One of two halves of a pneumatic piston in a 63 mm bore. Datum: the piston's middle, positive towards this half's outer face at 14.5 mm.
- Rod tail 14.97 mm through the centre.
- A 26 mm steel sleeve, its end opened to 18.8 mm for an O-ring, presses on it at 12 mm; the clamp is 20 kN.
- The other half's inner face lies at -4.1 mm and takes the clamp. Its rim, 56.2 mm inside and 60 outside, reaches to 4.0 mm.
- Between them: a ring magnet 56 x 46 x 8, which this half carries, and an 8 mm wide wear ring of 62.9 mm.
- A 15x2 O-ring seals the joint at the rod; the other half has a 2 mm chamfer for it.
- U-cup 53 x 63 x 4.2.
- Rubber buffer, 40 mm in diameter, held by a lip of 40.9 x 1.2.
- 12 bar, -20 to 80 °C.
- 20,000 a year.

This half has to carry the magnet and pass on the clamp, so it has a hub of 45.8 mm that reaches from its web to the other half. The hub's end bears over about 1,360 mm², which makes 15 MPa under 20 kN. The web's face is at 4.1 mm, so it clears the other half's rim by 0.1 mm and the rim takes no clamp.

It is turned from 6061-T6 bar. The steel sleeve presses on the recess floor with about 79 MPa, which this alloy carries.

The outside is 62 mm, 0.5 mm clear of the bore, because the wear ring does the guiding. The U-cup's groove is 53 mm in diameter and 4.5 mm wide.

In the outer face a 40 mm recess takes buffer and sleeve, with an undercut of 41 x 1.3 mm for the buffer's lip. A 2 mm chamfer at the hub's bore completes the O-ring's vee.

The model, in build123d:

```python
"""Front piston half. Its hub carries the magnet, and the nut's clamp."""

from build123d import *

BORE, STROKE = 63, 300
LENGTH = 121 + STROKE  # between the mounting faces
EDGE = 0.3  # broken edges
CAP_L = 35.5
SPIGOT_L = 9
SPIGOT_END = CAP_L + SPIGOT_L
BUFFER_D = 40
BUFFER_H = 4
BUFFER_PROUD = 1.5
UNDERCUT_D, UNDERCUT_W = BUFFER_D + 1, 1.3
STOP_Z = SPIGOT_END + BUFFER_PROUD
PISTON_L = LENGTH - STROKE - 2 * STOP_Z
RECESS_Z = PISTON_L / 2 + BUFFER_PROUD - BUFFER_H  # floor for buffer and cushion sleeve
PISTON_D, PISTON_BORE = 62, 15
CUP_GROOVE_D = 53
CUP_GROOVE_W = 4.5
CUP_GROOVE_Z = 7
WEAR_W = 8
MAGNET_ID = 46
WEB_Z = WEAR_W / 2 + 0.1  # inner face of each half
HUB_D = MAGNET_ID - 0.2
RING_CHAMFER = 2


def turned(*outline):
    """An outline of (diameter, z) points, revolved about z."""
    with BuildPart() as part:
        with BuildSketch(Plane.XZ):
            Polygon(*[(d / 2, z) for d, z in outline], align=None)
        revolve(axis=Axis.Z)
    return part.part


def rod_of(d, z0, z1):
    return turned((0, z0), (d, z0), (d, z1), (0, z1))


def ring_of(inner, outer, z0, z1):
    return turned((inner, z0), (outer, z0), (outer, z1), (inner, z1))


def piston_half():
    """What both halves share: the groove for a piston seal, and the recess for buffer and cushion sleeve."""
    face = PISTON_L / 2
    with BuildPart() as half:
        add(turned((PISTON_BORE, WEB_Z), (PISTON_D, WEB_Z), (PISTON_D, face - EDGE), (PISTON_D - 2 * EDGE, face), (BUFFER_D + 2 * EDGE, face), (BUFFER_D, face - EDGE),
                   (BUFFER_D, RECESS_Z), (PISTON_BORE + 2 * EDGE, RECESS_Z), (PISTON_BORE, RECESS_Z - EDGE)))
        add([ring_of(CUP_GROOVE_D, BORE, CUP_GROOVE_Z, CUP_GROOVE_Z + CUP_GROOVE_W),
             rod_of(UNDERCUT_D, RECESS_Z, RECESS_Z + UNDERCUT_W)], mode=Mode.SUBTRACT)
    return half.part


def ring_chamfer(z):
    return turned((PISTON_BORE, z), (PISTON_BORE + 2 * RING_CHAMFER, z), (PISTON_BORE, z + RING_CHAMFER))


with BuildPart() as half:
    add([piston_half(), ring_of(PISTON_BORE, HUB_D, -WEB_Z, WEB_Z)])
    add(ring_chamfer(-WEB_Z), mode=Mode.SUBTRACT)

result = half.part
```
